On the roof of a small racing drone, this part anchors the rear ends of the two hoops that guard its camera. Measure from the point midway between two M3 post screws, on the roof's top face.

- Post screws: 10 mm to each side, pan heads 5.6 mm across, 0.4 N m. They pass through this part and 1.5 mm of roof, and need at least 5 mm of their 10 mm length in the post.
- Hoops: inner faces 15 mm apart, each held by an M3 screw on a cross axis 6.9 mm aft and 6.4 mm up. Each screw needs about 6 mm of thread.
- The hoops' ends are round, 3.6 mm in radius about that axis, and must clear whatever lies under them.
- The roof has a window for leads, 10 mm wide, on the centre line from 3.5 to 17.5 mm aft.
- Load: up to 100 N down on the axis in a crash.
- The joints must stay tight after a day in a car at 60 °C.
- Yearly need: 100, no tooling budget.

With the hoop axis aft of the posts and above them, I use a block on a flat foot, 20 mm wide and 27.4 mm over its lugs, that bears on the roof beside and ahead of the window. It covers the window's front 7 mm, and leaves 7 x 10 mm for the leads. It is printed in PETG, foot down, with no supports or mould.

The foot is 2.5 mm thick. That leaves 6 mm of screw for the posts, and 0.3 mm of air under the hoops' round ends.

Plain plastic under the pan heads would see 670 N on 16.6 mm², about 40 MPa, and would creep when warm. The lug holes are 4.2 mm, for steel sleeves as long as the lug is thick, which take the clamp load.

The block is 15 mm wide, 7.2 mm long and 10 mm high, with a 2 mm radius at its root toward the lugs. Its 4.4 mm bore grips a knurled 4.5 mm spacer, threaded M3, which ends flush so that the hoops clamp against metal. A 0.4 mm lead-in starts it straight.

The model, in CadQuery:

```python
"""Upper bracket. z = 0 is the foot's sole, on the roof; +x is aft, and the point midway between the post screws is at x = -3.5."""

import math

import cadquery as cq

SLEEVE_D, SLEEVE_L = 4, 2.5  # a steel sleeve in each lug takes the clamp load
BASE_T = 4
BASE_Z = 1.6  # height of the frame's underside above the ground
DECK_Z = BASE_Z + BASE_T
STACK = 20  # standard 20 x 20 flight board pattern
STACK_M3_X = 6.5  # the same square for M3: the standoffs take its front holes, the rear two are spare
POST_X, POST_Y = STACK_M3_X - STACK / 2, STACK / 2
STANDOFF_L = 20
TOP_T = 1.5
TOP_Z = DECK_Z + STANDOFF_L
ROOF_Z = TOP_Z + TOP_T
HOOP_GAP = 15
UPPER_PIN = (3.4, ROOF_Z + 6.4)
BLOCK_HALF, BLOCK_EDGE_R, BLOCK_ROOT_R = 3.6, 1.5, 2
LUG_T, LUG_R, LUG_BLEND_R = SLEEVE_L, 3.7, 2
LUG_HOLE = SLEEVE_D + 0.2
UPPER_FOOT_X = -4
SPACER_BORE = 4.4
LEAD_IN = 0.4

bolts = [(POST_X, -POST_Y), (POST_X, POST_Y)]
x, height = UPPER_PIN[0], UPPER_PIN[1] - ROOF_Z
toe_x = x + BLOCK_HALF
lug_y = POST_Y - math.sqrt(LUG_R**2 - (UPPER_FOOT_X - POST_X) ** 2)  # where a lug meets the bar's rear edge


def upper_foot():
    """The foot of the bracket: a bar under its block, blended into two lugs."""
    return (
        cq.Workplane("XY")
        .moveTo(toe_x, -POST_Y)
        .lineTo(toe_x, POST_Y)
        .lineTo(POST_X + LUG_R, POST_Y)
        .threePointArc((POST_X - LUG_R, POST_Y), (UPPER_FOOT_X, lug_y))
        .lineTo(UPPER_FOOT_X, -lug_y)
        .threePointArc((POST_X - LUG_R, -POST_Y), (POST_X + LUG_R, -POST_Y))
        .close()
        .extrude(LUG_T)
        .edges("|Z")
        .filter(lambda e: e.Center().x < toe_x - 1)
        .fillet(LUG_BLEND_R)
    )


root = (x - BLOCK_HALF - BLOCK_ROOT_R, LUG_T + BLOCK_ROOT_R)
root_mid = BLOCK_ROOT_R * math.sqrt(0.5)
block = (
    cq.Workplane("XZ")
    .moveTo(toe_x, 0)
    .lineTo(toe_x, height + BLOCK_HALF)
    .lineTo(x - BLOCK_HALF, height + BLOCK_HALF)
    .lineTo(x - BLOCK_HALF, root[1])
    .threePointArc((root[0] + root_mid, root[1] - root_mid), (root[0], LUG_T))
    .lineTo(root[0], 0)
    .close()
    .extrude(HOOP_GAP / 2, both=True)
    .edges("|Y and >Z")
    .fillet(BLOCK_EDGE_R)
)

bracket = (
    upper_foot()
    .union(block)
    .copyWorkplane(cq.Workplane("XY", origin=(0, 0, LUG_T)))
    .pushPoints(bolts)
    .hole(LUG_HOLE)
    .copyWorkplane(cq.Workplane("XZ", origin=(0, -HOOP_GAP / 2, 0)))
    .pushPoints([(x, height)])
    .cskHole(SPACER_BORE, SPACER_BORE + 2 * LEAD_IN, 90)
    .copyWorkplane(cq.Workplane("ZX", origin=(0, HOOP_GAP / 2, 0)))
    .pushPoints([(height, x)])
    .cskHole(SPACER_BORE, SPACER_BORE + 2 * LEAD_IN, 90)
)

result = bracket
```
